Keep dust from following a ground steel rod into a mini slide. The rod is 17.9 mm across, moves 50 mm at up to 0.5 m/s without pause, and can sit 0.1 mm off centre in its bush.

Your part lives in the plastic front cap. Measured back from the cap's front face, there is a groove from 0.7 to 2.5 mm, 21 mm across. The lip in front of it is 20.3 mm across, and the part must go in past that lip by hand and then stay. The part may stand at most 0.5 mm out of the cap's face.

The motor has little torque to spare, so drag must stay low, a few newtons. Ambient 0 to 50 °C; 3,000 a year.

Low drag calls for a thin lip that bends, on a body that doesn't touch the rod. Both are moulded as one ring in TPU, which is tough enough for a thin edge.

The body is 21.2 mm across, so it grips the 21 mm groove, and 1.6 mm long in the groove's 1.8 mm. The cap's lip overlaps the groove by 0.35 mm a side and holds it in. Inside, the body is 19.2 mm, well clear of the rod.

From there the lip leans forward and inward to 17.6 mm. As moulded, the rod would bend it by 0.15 mm a side, which still leaves contact when the rod sits 0.1 mm off centre. The groove squeezes the body by 0.1 mm a side and closes the lip by up to as much, so in the cap the bend can reach 0.25 mm. At its tip it is 0.45 mm thick. Seated against the groove's inner wall, it ends flush with the cap's face. The drag, about 4 N by estimate at 0.15 mm, grows with the bend to nearly 7 N at 0.25 mm, more than the few newtons asked. It is still to be tested, on a sample seated in the cap and before the mould is made: if it is too high, the lip must be moulded wider, at up to 17.8 mm.

The part in CadQuery (millimetres):

```python
"""Wiper. x runs forward from the groove's inner wall, 2.5 mm behind the cap's front face."""

import cadquery as cq

WIPER_D, WIPER_HEEL_D, WIPER_BODY_L, WIPER_L = 21.2, 19.2, 1.6, 2.5      # as moulded: the body grips its seat and stands clear of the rod
WIPER_LIP_D, WIPER_NOSE_D, WIPER_NECK_D = 17.6, 18.5, 19.9          # as moulded: the rod bends the thin lip by 0.15, and by up to 0.25 once the seat squeezes the body
WIPER_LIP_X, WIPER_LAND = 1, 0.25


def half_section(points):
    """Half a round piece's section, from (x, diameter) corners, for revolving about x."""
    return cq.Workplane("XY").polyline([(x, d / 2) for x, d in points]).close()


wiper = half_section([(0, WIPER_HEEL_D), (0, WIPER_D), (WIPER_BODY_L, WIPER_D), (WIPER_BODY_L, WIPER_NECK_D), (WIPER_L, WIPER_NOSE_D),
                      (WIPER_L, WIPER_LIP_D), (WIPER_L - WIPER_LAND, WIPER_LIP_D), (WIPER_LIP_X, WIPER_HEEL_D)]).revolve(360, (0, 0, 0), (1, 0, 0))

result = wiper
```
